This part holds the lower shin against the rear strut of a leg exoskeleton. We need 20 a year. Take the centre of the cuff as datum: x outward, y forward, z up.

- The limb is 90 mm across, with a 5 mm foam pad round it, both centred at y = 2.
- The strut is 16 mm wide, centred at x = −13, with its front face at y = −67. The part slides on it by hand.
- A knob clamps it at z = 12 through a steel insert: 11 mm across, 10 mm long, with a 17 × 1.5 mm flange on the pad's side.
- A 38 mm strap, 2.5 mm at its thickest, is held to the inner side by a 4 mm rivet with 9 × 0.8 mm heads, and turns round a 4 × 50 mm steel bar on the outer side.
- A 2.4 mm cable runs down the strut's front face, at its inner edge. At the lowest position it must pass beside a 16 mm wide lug, on which the part lands.

At worst the shin pushes with 200 N. Indoor use, with sweat.

Twenty curved shells a year do not pay for a mould, so I print this in PETG, then spot-face and drill it. The shell is 50 mm high. Beside the saddle, where the load gathers, it is about 6.5 mm thick on the outer wing and nearly 4 mm on the inner one. Toward their ends the wings thin to about 2 mm, so that they can give with the leg.

A 16.5 mm channel with 5 mm deep ribs guides it on the strut. The insert's flange sits in a 17.5 mm well under the pad and presses the shell back, while its end bears on the strut, so the clamping force stays out of the plastic. Both wings leave the saddle in a 3 mm radius, because a sharp corner would crack there.

The buckle's bar stands 3.5 mm off the shell, enough for the strap's 2.5 mm end. The cable has a 3 mm groove, which flares to 6 mm over the lowest 18 mm to clear the lug. The outer wing has a ribbed frame round a 28 × 20 mm window.

CAD program (CadQuery, mm):

```python
"""Lower shell. Through the groove's wide mouth the lead passes beside the yoke's lug when the cuff stands on that"""

import math
import cadquery as cq

CLEAR = {2: 2.2, 2.5: 2.9, 3: 3.4, 4: 4.5, 5: 5.5}  # clearance holes
YOKE_BACK, BAND_T = 71, 11  # the yoke carries the strut and the lug; the strut's front face lies the sum of these behind the ankle's axis
YOKE_FACE = YOKE_BACK + BAND_T
STRUT_W = 16
LOWER = dict(r=52, x=13, y=-15, z=115, face=YOKE_FACE, knob=12, frame=2, bar=62, end=318, hook=90)
INSERT_D = 11
INSERT_GRIP = 10
INSERT_RELIEF = 14
INSERT_WELL = 17.5
SHELL_H, SHELL_FROM, SHELL_TO, SHELL_TAPER = 50, -86, 84, 2
SADDLE_W, SADDLE_RIB, SADDLE_PLAY = 24, 5, 0.5
SADDLE_ROOT = 3  # both wings leave the saddle in this radius, the outer one as thick as its frame
LEAD_GROOVE, LEAD_FLARE = 3, 18  # the lower cuff's groove opens out to twice its width over this length
LEAD_X = (LEAD_GROOVE - STRUT_W - SADDLE_PLAY) / 2
FRAME_LENGTH, FRAME_RISE, FRAME_RIB, WINDOW = 40, 2.5, (4, 4.5), (28, 20)
FRAME_SILL, BUCKLE_POST = (3, 3.5), (6.5, 3)  # the ledges over and under the window: high and proud; the buckle's post: from the bar, and thick
BAR_D, BAR_GAP, BAR_HOLE, BUCKLE_LENGTH, BUCKLE_WALL = 4, 3.5, 4.1, 17, 3  # the strap's end and its tab pass under a steel bar
WEB_T = 1.5
WEB_W = 38
RIVET_AT, RIVET_WALL = 15, 2.4  # from the strap's start, and the wall under its sunk inner head
RIVET_D = 4
RIVET_CAP = (9, 0.8)


def polar(r, angle):
    return r * math.cos(math.radians(angle)), r * math.sin(math.radians(angle))


def spanned(length, r):
    """The angle that an arc of this length takes."""
    return math.degrees(length / r)


def band(r, thick, start, end, z0, z1):
    """Part of a ring about z; angles count from the rear toward the outside."""
    return (
        cq.Workplane("XZ")
        .polyline([(r, z0), (r + thick, z0), (r + thick, z1), (r, z1)])
        .close()
        .revolve(end - start, (0, 0, 0), (0, 1, 0))
        .rotate((0, 0, 0), (0, 0, 1), start - 90)
    )


def bar_radius(cuff):
    return cuff["r"] + BAR_GAP + BAR_D / 2


def bar_place(cuff):
    return polar(bar_radius(cuff), cuff["bar"] - 90)


def rivet_place(cuff):
    """On the shell's outside, under the pull tab; z points outward."""
    x, y = polar(cuff["r"], cuff["end"] - spanned(RIVET_AT, cuff["r"] + WEB_T / 2) - 90)
    return cq.Workplane(cq.Plane(origin=(x, y, 0), xDir=(0, 0, 1), normal=(x, y, 0)))


def insert_place(cuff):
    """On the floor of the shell's channel; z points toward the strut."""
    return cq.Workplane("XZ", origin=(-cuff["x"], -cuff["face"] - cuff["y"], cuff["knob"]))


def cuff_shell(cuff):
    """A shell that thins toward its wings, with a channel for the strut, a ribbed frame round a window, and the strap's buckle."""
    r, face, top = cuff["r"], -cuff["face"] - cuff["y"], SHELL_H / 2
    frame_end, rib = cuff["frame"] + spanned(FRAME_LENGTH, r), spanned(FRAME_RIB[0], r)
    post = [cuff["bar"] - spanned(back, bar_radius(cuff)) for back in (sum(BUCKLE_POST), BUCKLE_POST[0])]
    buckle, sill = 1 + BAR_GAP + BAR_D + BUCKLE_WALL, WINDOW[1] / 2 + FRAME_SILL[0]

    saddle = cq.Workplane("XY", origin=(-cuff["x"], face - SADDLE_RIB, 0)).box(
        SADDLE_W, 35, SHELL_H, centered=(True, False, True)
    )
    shell = (
        band(r - 6, 6, SHELL_FROM, SHELL_TO, -top, top)
        .edges("%LINE and (not |Z)")
        .fillet(4)
        .union(saddle)
        .edges("|Z and <Y")
        .fillet(2)
        .union(band(r - 1, 1 + FRAME_RISE, -spanned(cuff["x"], r), cuff["frame"] + rib, -top, top))
    )
    shell = (
        shell.edges("|Z")
        .filter(lambda e: abs(abs(e.Center().x + cuff["x"]) - SADDLE_W / 2) < 0.01)
        .filter(lambda e: -0.01 < math.hypot(e.Center().x, e.Center().y) - r < FRAME_RISE + 0.01)
        .fillet(SADDLE_ROOT)
    )

    shell = shell.union(band(r - 1, 1 + FRAME_RISE, cuff["frame"], frame_end, -top, top - 3))
    shell = shell.union(band(r - 1, 1 + FRAME_SILL[1], cuff["frame"], frame_end, -sill, sill))
    for start in (cuff["frame"], frame_end - rib):
        shell = shell.union(band(r - 1, 1 + FRAME_RIB[1], start, start + rib, -top, top))
    for z0, z1 in ((-top, -WEB_W / 2 - 1), (WEB_W / 2 + 1, top)):
        shell = shell.union(band(r - 1, buckle, post[0], post[0] + spanned(BUCKLE_LENGTH, r), z0, z1))
    shell = shell.union(band(r - 1, buckle, *post, -top, top))

    bar = cq.Workplane("XY").pushPoints([bar_place(cuff)]).circle(BAR_HOLE / 2).extrude(SHELL_H, both=True)
    inside = cq.Workplane("XY", origin=(0, SHELL_TAPER, 0)).circle(r - SHELL_TAPER).extrude(SHELL_H, both=True)
    window = (
        cq.Workplane("XZ")
        .workplane(offset=r / 2)
        .rect(*WINDOW)
        .extrude(r)
        .edges("|Y")
        .fillet(2)
        .rotate((0, 0, 0), (0, 0, 1), (cuff["frame"] + frame_end) / 2)
    )
    shell = shell.cut(bar).cut(inside).cut(window)

    rivet = rivet_place(cuff).circle(CLEAR[RIVET_D] / 2).extrude(-2 * RIVET_WALL)
    rivet_head = (
        rivet_place(cuff).workplane(offset=-2 * RIVET_WALL).circle(RIVET_CAP[0] / 2 + 0.5).extrude(RIVET_WALL)
    )
    shell = shell.cut(rivet).cut(rivet_head)

    channel = cq.Workplane("XY", origin=(-cuff["x"], face - SADDLE_RIB, 0)).box(
        STRUT_W + SADDLE_PLAY, 2 * SADDLE_RIB, SHELL_H
    )
    # the angle sensor's lead
    lead = cq.Workplane("XY", origin=(LEAD_X - cuff["x"], face, 0)).box(LEAD_GROOVE, 2 * LEAD_GROOVE, SHELL_H)
    shell = shell.cut(channel).cut(lead)

    # the insert, and the well for its flange under the pad
    bore = insert_place(cuff).circle(INSERT_D / 2).extrude(-INSERT_GRIP)
    relief = insert_place(cuff).circle(INSERT_RELIEF / 2).extrude(-LEAD_GROOVE)
    well = insert_place(cuff).workplane(offset=-INSERT_GRIP).circle(INSERT_WELL / 2).extrude(-r / 2)
    return shell.cut(bore).cut(relief).cut(well)


wall, foot = LEAD_X - LEAD_GROOVE / 2 - LOWER["x"], -SHELL_H / 2
mouth = (
    cq.Workplane("XZ")
    .workplane(offset=LOWER["face"] + LOWER["y"])
    .polyline([(wall, foot), (wall, foot + LEAD_FLARE), (wall - LEAD_GROOVE, foot)])
    .close()
    .extrude(-LEAD_GROOVE)
)

result = cuff_shell(LOWER).cut(mouth)
```
